Nine screws hold a robot's aluminium lower arm to the output of its shoulder reducer. This piece goes under their heads and also shuts the hole in the middle of the joint.

Requirements:
- The arm has a milled face of Ø143 with an Ø86 bore through it, 18 mm long, with a 1.5 mm chamfer at the mouth.
- The M12 screws, class 12.9, stand on a 120 mm circle in three groups, at -20°, 0° and +20° about 60°, 180° and 300°. Their heads are Ø18.
- Each screw pulls with about 60 kN, which the aluminium must bear without sinking in.
- Grease from the reducer fills the bore and must not get into the hollow arm, where cables run.
- It is fitted by hand through an opening of Ø146 in the arm's other side.
- 300 a year.

A bare M12 head bears on only 111 mm² round its hole. At 60 kN that is 540 MPa, far more than cast aluminium stands. So one steel flange, 6 mm thick, lies under all nine heads and spreads their load. It is Ø141, which covers the heads' outer edge at Ø138 and stays inside the milled face.

The middle is left solid, so the same piece closes the bore. A spigot 8 mm long enters the Ø86 bore with 0.04 mm of play and carries an O-ring in a groove 2.7 mm wide. The arm's chamfer leads the ring in without cutting it.

Everything but the nine Ø13.5 holes shares one axis, so I turn it from a sawn slug of C45, drill it and blacken it. It needs no tooling of its own.

CAD program (CadQuery, mm):

```python
"""Clamp disc."""

import math
import cadquery as cq

CLEAR = {12: 13.5}
PLAY = 0.04


def polar(r, angle):
    return r * math.cos(math.radians(angle)), r * math.sin(math.radians(angle))


GROOVE_WIDTH = 2.7
GROOVE_DEPTH = 1.6
OUT_POINTS = [polar(60, post + a) for post in (60, 180, 300) for a in (-20, 0, 20)]
OUT_SCREW = 12
FOOT_BORE_D = 86

CLAMP_GROOVE_Z = -5.5
DISC_D = 141
DISC_THICKNESS = 6
SPIGOT_LENGTH = 8
CHAMFER = 0.8


def make_clamp_disc():
    disc = cq.Workplane("XY").circle(DISC_D / 2).extrude(DISC_THICKNESS).edges("%CIRCLE").chamfer(CHAMFER)
    spigot = (
        cq.Workplane("XY")
        .circle((FOOT_BORE_D - PLAY) / 2)
        .extrude(-SPIGOT_LENGTH)
        .faces("<Z")
        .edges()
        .chamfer(CHAMFER)
    )
    # An O-ring's groove in a spigot for that bore.
    groove = (
        cq.Workplane("XY", origin=(0, 0, CLAMP_GROOVE_Z))
        .circle(FOOT_BORE_D / 2)
        .circle(FOOT_BORE_D / 2 - GROOVE_DEPTH)
        .extrude(GROOVE_WIDTH)
    )
    return (
        disc.union(spigot.cut(groove))
        .faces(">Z")
        .workplane(origin=(0, 0, 0))
        .pushPoints(OUT_POINTS)
        .hole(CLEAR[OUT_SCREW])
    )


result = make_clamp_disc()
```
